A gear in a small greased gearbox must be kept at its height on a fixed pin. We need one piece per gearbox, 100,000 a year, to fill the space behind it.

Take z = 0 at the housing boss on which the piece stands. The hardened pin is 2.02 mm across. The gear is 3.1 mm long and runs between the piece and a housing wall at z = 5.5. Midway in its end play its back face is at z = 2.25, which leaves 0.15 mm ahead of it; it needs 0.1 to 0.2 mm behind it too. It turns at up to 1,500 rpm either way and may rub on the piece. Being a spur gear, it hardly pushes.

A neighbouring wheel, 8.85 mm over its teeth, turns on a parallel pin 6.08 mm away, between z = 0.5 and 1.5. It must not touch.

A plain ring does this. Its length of 2.1 mm leaves 0.15 mm behind the gear in the 2.25 mm space. With the 0.15 mm ahead, the gear's whole end play is 5.5 - 3.1 - 2.1 = 0.3 mm. The bore is 2.1 mm, so it slides over the pin with 0.08 mm to spare and needs no fixing.

The neighbouring wheel limits the outside. Its teeth come within 6.08 - 4.43 = 1.65 mm of the pin's axis. At 2.8 mm across, the ring stays 0.25 mm clear when centred and about 0.2 mm when it lies against the pin. Its wall is still 0.35 mm, enough to turn and handle.

I turn it from brass, which cuts cleanly at this wall and runs well against a steel gear in grease.

The model, in CadQuery:

```python
"""Short spacer."""

import cadquery as cq

FAST_GEAR, THIRD_GEAR, SLOW_GEAR = (1, 2.1), (1.4, 4.8), (2.2, 4.5)  # face widths of wheel and pinion; each pinion spans the next wheel
SPACER_D, SPACER_BORE = 2.8, 2.1
END_PLAY = 0.3  # of each stack of gears, and of the output shaft
PASSING = 0.4  # between a wheel and what it must not touch
CROSS_WALL_T = 2
FRONT_BOSS_Z = -3.7
GEAR_4_Z = FRONT_BOSS_Z - END_PLAY / 2 - sum(SLOW_GEAR)  # each compound gear by the back of its wheel
CROSS_WALL_Z = GEAR_4_Z - END_PLAY / 2
GEAR_3_Z = CROSS_WALL_Z - CROSS_WALL_T - PASSING - THIRD_GEAR[0]
GEAR_2_Z = CROSS_WALL_Z - CROSS_WALL_T - END_PLAY / 2 - sum(FAST_GEAR)
GEAR_1_Z = GEAR_3_Z - END_PLAY / 3 - sum(FAST_GEAR)
BOSS_A_Z = GEAR_1_Z - END_PLAY / 3  # the adaptor's bosses for the pins
BOSS_B_Z = BOSS_A_Z - PASSING
SHORT_SPACER_L = GEAR_2_Z - BOSS_B_Z - END_PLAY / 2
bore = SPACER_BORE
outside = SPACER_D
thickness = SHORT_SPACER_L

result = (
    cq.Workplane("XY")
    .circle(outside / 2)
    .circle(bore / 2)
    .extrude(thickness)
)
```
